The base of a bench clamp fixture stands on a bonder stage under four M4 cap screws on 135 × 53 mm and carries a stainless channel, 16 mm wide, whose underside lies 15 mm above the stage. Measured from the middle of the screw pattern, the channel runs from x = -19.5 to 40 mm about y = 3.5 and is held from below by two M3 × 12 cap screws at x = -14 and 11.5 that must enter it by 6 mm; a spring anchor with an M4 shank 6 mm long and a 7 mm head seats 14 mm above the stage at (-2.5, -14.5), an accessory needs an M3 thread 7 mm deep at (-38, 3.5), a collar hangs down to 21 mm above the stage, and an arm in front of the channel swings down to 20.5 mm above it. It must stay within 175 × 75 mm and 0.6 kg, offer a sunk 40 × 9 mm number field and stand wiping with alcohol; 50 are needed a year.

The mass limit settles the material. A plate large enough for the screw pattern weighs about 0.52 kg in 6061-T6 and would weigh 1.5 kg in steel. It is milled from plate in two set-ups and anodised.

At 150 × 68 mm, each 8 mm counterbore keeps 3.5 mm of metal to the side faces. At 20 mm thick, the top stays 1 mm under the collar and 0.5 mm under the swinging arm, and leaves a pocket 5 mm deep to hold the channel sideways. The pocket is 16.2 mm wide, so the channel drops in with 0.1 mm each side. Its corners have drilled 4 mm reliefs.

From below, counterbores 9 mm deep leave 6 mm under the M3 heads, so a 12 mm screw enters the channel by 6 mm. The anchor sits in an 8 mm counterbore, 6 mm deep, and a second one like it is spare. The number field is a slot 49 × 10.5 mm, 0.8 mm deep. The top edge is rounded by 3 mm for the hand.

The part in FreeCAD (millimetres):

```python
"""Base."""

import FreeCAD as App
import Part
from FreeCAD import Vector

CLEARANCE = {2: 2.2, 2.5: 2.7, 3: 3.4, 4: 4.5}
PITCH = {2: 0.4, 2.5: 0.45, 3: 0.5, 4: 0.7}
RUN_OUT = 3  # pitches of core hole below a blind thread
BASE_L, BASE_W, BASE_H = 150, 68, 20
BASE_CORNER_R, BASE_EDGE_R, BASE_CHAMFER = 7, 3, 1
MOUNT_PITCH = (135, 53)
MOUNT_BORE, MOUNT_DEPTH = 8, 8  # for ISO 4762 M4
MID_Y = 3.5  # middle plane of pocket and channel
POCKET_X0, POCKET_X1, POCKET_W = -29.5, 42, 16.2
POCKET_DEPTH = 5
RELIEF_D = 4
RECESS_AT, RECESS_L, RECESS_W, RECESS_DEPTH = (32.5, 24.7), 49, 10.5, 0.8
ACCESSORY_X, ACCESSORY_DEPTH = -38, 7  # M3, in line with the channel
ANCHOR_Y, SPARE_ANCHOR_X = -14.5, -13
ANCHOR_BORE, ANCHOR_DEPTH, ANCHOR_THREAD = 8, 6, 8  # M4
FIXING_BORE, FIXING_DEPTH = 6.5, 9
PIVOT_X = -2.5
FIXING_XS = (-14, 11.5)
RELIEFS = [(x, MID_Y + side * POCKET_W / 2) for x in (POCKET_X0, POCKET_X1) for side in (-1, 1)]
ANCHORS = [(SPARE_ANCHOR_X, ANCHOR_Y), (PIVOT_X, ANCHOR_Y)]


def bore(x, y, d, depth):
    """A cylinder from the top face down."""
    return Part.makeCylinder(d / 2, depth, Vector(x, y, BASE_H - depth))


def tapped(x, y, d, depth):
    """A blind metric thread, from the top face down."""
    return [bore(x, y, d, depth), bore(x, y, d - PITCH[d], depth + RUN_OUT * PITCH[d])]


def edges_at(shape, z):
    """The edges whose centres lie at height z."""
    return [e for e in shape.Edges if abs(e.CenterOfMass.z - z) < 1e-4]


base = Part.makeBox(BASE_L, BASE_W, BASE_H, Vector(-BASE_L / 2, -BASE_W / 2, 0))
base = base.makeFillet(BASE_CORNER_R, edges_at(base, BASE_H / 2))
base = base.makeFillet(BASE_EDGE_R, edges_at(base, BASE_H))
base = base.makeChamfer(BASE_CHAMFER, edges_at(base, 0))

# Pocket with corner reliefs
pocket = Part.makeBox(
    POCKET_X1 - POCKET_X0, POCKET_W, POCKET_DEPTH,
    Vector(POCKET_X0, MID_Y - POCKET_W / 2, BASE_H - POCKET_DEPTH),
)
pocket = pocket.multiFuse([bore(x, y, RELIEF_D, POCKET_DEPTH) for x, y in RELIEFS]).removeSplitter()
base = base.cut(pocket).removeSplitter()

# Recess
x, y = RECESS_AT
r = RECESS_W / 2
half = RECESS_L / 2 - r  # from the middle to an arc's centre
z = BASE_H - RECESS_DEPTH
a, b = Vector(x - half, y - r, z), Vector(x + half, y - r, z)
c, d = Vector(x + half, y + r, z), Vector(x - half, y + r, z)
outline = Part.Wire([
    Part.LineSegment(a, b).toShape(),
    Part.Arc(b, Vector(x + half + r, y, z), c).toShape(),
    Part.LineSegment(c, d).toShape(),
    Part.Arc(d, Vector(x - half - r, y, z), a).toShape(),
])
base = base.cut(Part.Face(outline).extrude(Vector(0, 0, RECESS_DEPTH)))

# Holes
holes = []
for x in (-MOUNT_PITCH[0] / 2, MOUNT_PITCH[0] / 2):
    for y in (-MOUNT_PITCH[1] / 2, MOUNT_PITCH[1] / 2):
        holes += [bore(x, y, CLEARANCE[4], BASE_H), bore(x, y, MOUNT_BORE, MOUNT_DEPTH)]
for x, y in ANCHORS:
    holes.append(bore(x, y, ANCHOR_BORE, ANCHOR_DEPTH))
    holes += tapped(x, y, 4, ANCHOR_DEPTH + ANCHOR_THREAD)
holes += tapped(ACCESSORY_X, MID_Y, 3, ACCESSORY_DEPTH)
for x in FIXING_XS:
    holes.append(bore(x, MID_Y, CLEARANCE[3], BASE_H))
    holes.append(Part.makeCylinder(FIXING_BORE / 2, FIXING_DEPTH, Vector(x, MID_Y, 0)))
for hole in holes:
    base = base.cut(hole)

result = base.removeSplitter()
Part.show(result)
```
